At the near end of a robot's traverse beam, something has to close the tube and catch the carriage if it overruns. The tube is steel, 160 wide and 60 high with 5 mm walls. Taking the middle of its underside as zero, the rubber buffer sits on an M6 stud 60 mm to the front and 118 mm up. In an overrun it takes 82 J over 14 mm. A plastic end cap with a rim 160 x 105 mm covers the outside; its two M4 screws come through at 5 mm to the front and 30 mm to the rear, 82 mm up. A 10 mm rail bed lies on the tube, and at the end of the travel the carriage's cover passes over the plate, its underside 138 mm up. Yearly need: 300.

Mean buffer force is 82 J / 0.014 m = 5.9 kN, acting 58 mm above the tube's top. That bends the plate with 340 N·m where it leaves the tube. If the load spreads over about 78 mm of width there, a 12 mm plate would see 340,000 / (78 · 12² / 6) = 182 MPa, below the 235 MPa yield of S235. An 8 mm plate would see about 410 MPa and fold. But the peak force lies above the mean: in a rubber buffer whose force rises evenly, it is twice the mean. In 12 mm of S235 that makes 364 MPa, and 680 N·m against the 660 N·m at which the section yields right through, so a full overrun could fold it. The plate is therefore 15 mm thick and of S355, and sees 680,000 / (78 · 15² / 6) = 232 MPa against a yield of 355. S235 of that thickness would have almost nothing to spare. The cap sits 3 mm further out than on a 12 mm plate, and its designer is asked for screws of 25 mm instead of 20, which reach 10 mm into the cap. The buffer's true peak still needs a test.

S355 suits the weld to the tube, as mild steel would. The profile is laser-cut: a 160 x 105 mm field that backs the cap's whole rim, with an ear 40 mm wide up to 134 mm for the buffer alone. The M6 thread goes through the full 15 mm.

The model, in CadQuery:

```python
"""Stop plate. Closes the beam's near end; its ear carries the buffer.
Drawn lying down: x points to the rear, y up, and the face on z = 0 meets the tube and carries the buffer."""

import cadquery as cq

CLEAR = {3: 3.4, 4: 4.5, 5: 5.5, 6: 6.6, 8: 9, 10: 11, 12: 13.5}
BEAM_W = 160
BEAM_H = 60
BED_T = 10
BED_TOP = BEAM_H + BED_T
END_H = 105
STOP_PLATE_T = 15  # of S355, for the buffer's peak force
STOP_EAR = (40, 134)
CAP_RIB_Y = (-5, 30)
CAP_SCREW_Z = 82
STOP_Y = -60
STOP_BUFFER_Z = 48

ear = (
    cq.Workplane("XY")
    .box(STOP_EAR[0], STOP_EAR[1] - END_H / 2, STOP_PLATE_T, centered=(True, False, False))
    .edges("|Z")
    .fillet(8)
    .translate((STOP_Y, END_H / 2, 0))
)

plate = (
    cq.Workplane("XY")
    .box(BEAM_W, END_H, STOP_PLATE_T, centered=(True, False, False))
    .edges("|Z")
    .fillet(3)
    .union(ear)
    .faces(">Z")
    .workplane(origin=(0, 0, 0))
    .pushPoints([(y, CAP_SCREW_Z) for y in CAP_RIB_Y])
    .hole(CLEAR[4])
    .faces(">Z")
    .workplane(origin=(0, 0, 0))
    .pushPoints([(STOP_Y, BED_TOP + STOP_BUFFER_Z)])
    .hole(6)
)

result = plate
```
